This jaw slides 6.3 mm radially in a gripper's aluminium body and carries a finger that loads it with 22 N m. Measured from the gripper's axis and mounting face with the jaw closed, its guide is 12.1 mm wide and ends 31.7 mm out under a roof 41.7 mm up, with three grooves a flank, 3 mm deep, 2.85 mm wide at the mouth and 5.8 mm apart, flat below from 26.5 mm up and sloping by 30° above; a driving hook with an 8 x 3 mm flange on a 3.4 mm web leans inward by 40°, its outer face 22.5 mm out at that height, with 4.3 mm between flange and an 8 mm wide hub. A 23 mm round end seats on it at 32.1 mm, centred 33.25 mm up, with a 9 mm socket 3.15 mm deep that has a 1.5 mm O-ring at its bottom, an M5 screw that reaches 9.4 mm inward of the seat, and a 2 mm pin 3.6 mm across and 5.7 mm up from the screw; greased, 130 °C, 1,500 a year.

Long ribs matter most, since the finger tries to tip the jaw in its guide. The ribs start 5.3 mm from the axis, so 20 mm of them stay engaged with the jaw open. Six ribs with 2.8 mm of contact then carry 22 N m at about 20 MPa.

I mill it from 16MnCr5 flat bar, case-harden it with the M5 hole plugged, so that the thread doesn't turn brittle, and grind the teeth, spigot and hook slot. The ribs taper over their first millimetre as a run-in.

The T-slot leaves 0.04 mm on each working face of the hook and 0.25 mm beside it. Its lips are 4 mm thick, but thin out near the top, where the jaw's inner end cuts them off. Two cheeks beside the hook carry the ribs on inward.

On the outer end a spigot 2 mm long centres the round end. The M5 hole is clear for its first 4 mm, so the screw can stretch and hold its preload. Beside it is the hole for the pin.

CAD program (build123d, mm):

```python
"""Base jaw."""

import math
from build123d import *

JAW_Z = 33.25
PITCH = {2.5: 0.45, 3: 0.5, 4: 0.7, 5: 0.8, 6: 1.0}  # ISO 261, coarse
CLEARANCE = {2.5: 2.9, 3: 3.4, 5: 5.5, 6: 6.6}  # ISO 273, medium
DRILL_POINT = 140
UNDER_TAP = 2  # pitches of drilled hole under a thread
MOUTH = 0.2  # chamfer of a tapped or reamed hole
LEAD_IN = 0.3
SPRING_PIN_D = 2
SPRING_PIN_L = 10
WEDGE_ANGLE = 40  # from the axis
SLOPE = math.tan(math.radians(WEDGE_ANGLE))
SLOT_W = 12.1
TEETH, TOOTH_PITCH = 3, 5.8  # on each flank
TOOTH_H, TOOTH_LAND = 3, 1.2
FLANK_ANGLE = 30  # flat below, and sloping by this above
TOOTH_Z = 26.5
TOOTH_NOSE = 1  # length of the run-in at a tooth's inner end
TIP_PLAY = 0.2  # roots and tips stay clear
JAW_W = SLOT_W - 2 * TIP_PLAY
JAW_TOP_Z = 41.5
JAW_INNER_R, JAW_OUTER_R = 5.3, 32.1
HOOK_R = 22.5  # where the hook's outer face leaves the underside of the jaw
HOOK_W, HOOK_T = 8, 3  # flange of the T
NECK_W = 4.6
LIP_T = 4  # the jaw's lips under the flange
HOOK_PLAY = 0.04  # on each working face
HOOK_ROOM = 0.25  # on the idle faces
WEDGE_D = 43  # the driving wedge's diameter; here it only makes the slot's cuts long enough
SPIGOT_D, SPIGOT_L = 9, 2  # on the base jaw
SPIGOT_PLAY = 0.02
JAW_SCREW = (5, 16)
JAW_SCREW_FREE = 4  # clear from the end of the spigot, so that the screw can stretch
JAW_THREAD_DEPTH = 12.6  # from the end of the spigot
JAW_PIN_AT, JAW_PIN_OUT = (3.6, 5.7), 4


def turned(x, y, angle):
    a = math.radians(angle)
    return x * math.cos(a) - y * math.sin(a), x * math.sin(a) + y * math.cos(a)


def polar(r, angle):
    return turned(r, 0, angle)


def radial(angle, r, z=JAW_Z, y=0):
    """A plane that faces outward; its y runs along the gripper's axis."""
    return Plane((*turned(r, y, angle), z), x_dir=(*polar(1, angle + 90), 0), z_dir=(*polar(1, angle), 0))


def hook_plane(angle=0):
    """The hook's outer face with the jaws closed; its y runs up the slope."""
    normal = Vector(*polar(1, angle), SLOPE)
    return Plane((*polar(HOOK_R, angle), TOOTH_Z), x_dir=(*polar(1, angle + 90), 0), z_dir=normal)


def revolved(*profile):
    """A solid of revolution about z, from (radius, z) points."""
    with BuildPart(mode=Mode.PRIVATE) as body:
        with BuildSketch(Plane.XZ):
            with BuildLine():
                Polyline(*profile, close=True)
            make_face()
        revolve(axis=Axis.Z)
    return body.part


def point_length(d):
    return d / 2 / math.tan(math.radians(DRILL_POINT / 2))


def tap_drill(d):
    return d - PITCH[d]


def tap_drill_depth(d, depth):
    return depth + UNDER_TAP * PITCH[d]


def drilled(d, depth, mouth=0, flat=False):
    """The room of a blind hole that runs down from z = 0."""
    lead = [(d / 2 + mouth, 0)] if mouth else []
    return revolved((0, 0), *lead, (d / 2, -mouth), (d / 2, -depth), (0, -depth - (0 if flat else point_length(d))))


def tapped(d, depth):
    """The room of a blind metric thread, with the core hole under it."""
    core, deep = tap_drill(d), tap_drill_depth(d, depth)
    return revolved((0, 0), (d / 2 + MOUTH, 0), (d / 2, -MOUTH), (d / 2, -depth), (core / 2, -depth), (core / 2, -deep), (0, -deep - point_length(core)))


def cut(room, *places):
    with Locations(*places):
        add(room, mode=Mode.SUBTRACT)


def teeth_profile(play=0, tip_play=0):
    """(y, z) points up one flank of the jaw; a negative play thins the ribs for the run-in."""
    root, tip, points = JAW_W / 2 + tip_play, JAW_W / 2 + TOOTH_H + tip_play, []
    angle = math.radians(FLANK_ANGLE)
    for k in range(TEETH):
        under = TOOTH_Z + k * TOOTH_PITCH
        crest = under + TOOTH_LAND + (TOOTH_H - tip_play) * math.tan(angle) + play / math.cos(angle)
        points += [(root, under - play), (tip, under - play), (tip, crest - TOOTH_H * math.tan(angle)), (root, crest)]
    return [*points[1:], (root, JAW_TOP_Z + tip_play)]


def toothed_section(flank):
    with BuildSketch(mode=Mode.PRIVATE) as section:
        with BuildLine():
            Polyline(*flank, *[(-y, z) for y, z in reversed(flank)], close=True)
        make_face()
    return section.sketch


spigot, down = (SPIGOT_D - SPIGOT_PLAY) / 2, (Align.CENTER, Align.CENTER, Align.MAX)
with BuildPart() as jaw:
    # Teeth, with a run-in on both flanks at the inner end
    for r, play in ((JAW_INNER_R, -LEAD_IN), (JAW_INNER_R + TOOTH_NOSE, 0)):
        with BuildSketch(radial(0, r, 0)):
            add(toothed_section(teeth_profile(play)))
    loft(ruled=True)
    with BuildSketch(radial(0, JAW_INNER_R + TOOTH_NOSE, 0)):
        add(toothed_section(teeth_profile()))
    extrude(amount=JAW_OUTER_R - JAW_INNER_R - TOOTH_NOSE)
    # Slanted T-slot for the hook, and room for the wedge's arm between two cheeks that carry the teeth on inward
    with Locations(hook_plane().offset(HOOK_PLAY)):
        Box(HOOK_W + 2 * HOOK_ROOM, 2 * WEDGE_D, HOOK_T + 2 * HOOK_PLAY, align=down, mode=Mode.SUBTRACT)
        Box(NECK_W, 2 * WEDGE_D, WEDGE_D, align=down, mode=Mode.SUBTRACT)
    with Locations(hook_plane().offset(-HOOK_T - HOOK_PLAY - LIP_T)):
        Box(HOOK_W + 2 * HOOK_ROOM, 2 * WEDGE_D, WEDGE_D, align=down, mode=Mode.SUBTRACT)
    # Spigot, thread and pin hole for the round end
    with Locations(radial(0, JAW_OUTER_R)):
        add(revolved((0, 0), (spigot, 0), (spigot, SPIGOT_L - LEAD_IN), (spigot - LEAD_IN, SPIGOT_L), (0, SPIGOT_L)))
    cut(tapped(JAW_SCREW[0], JAW_THREAD_DEPTH), radial(0, JAW_OUTER_R + SPIGOT_L))
    cut(drilled(CLEARANCE[JAW_SCREW[0]], JAW_SCREW_FREE), radial(0, JAW_OUTER_R + SPIGOT_L))
    cut(drilled(SPRING_PIN_D, SPRING_PIN_L - JAW_PIN_OUT), radial(0, JAW_OUTER_R, JAW_Z + JAW_PIN_AT[1], JAW_PIN_AT[0]))

result = jaw.part
```
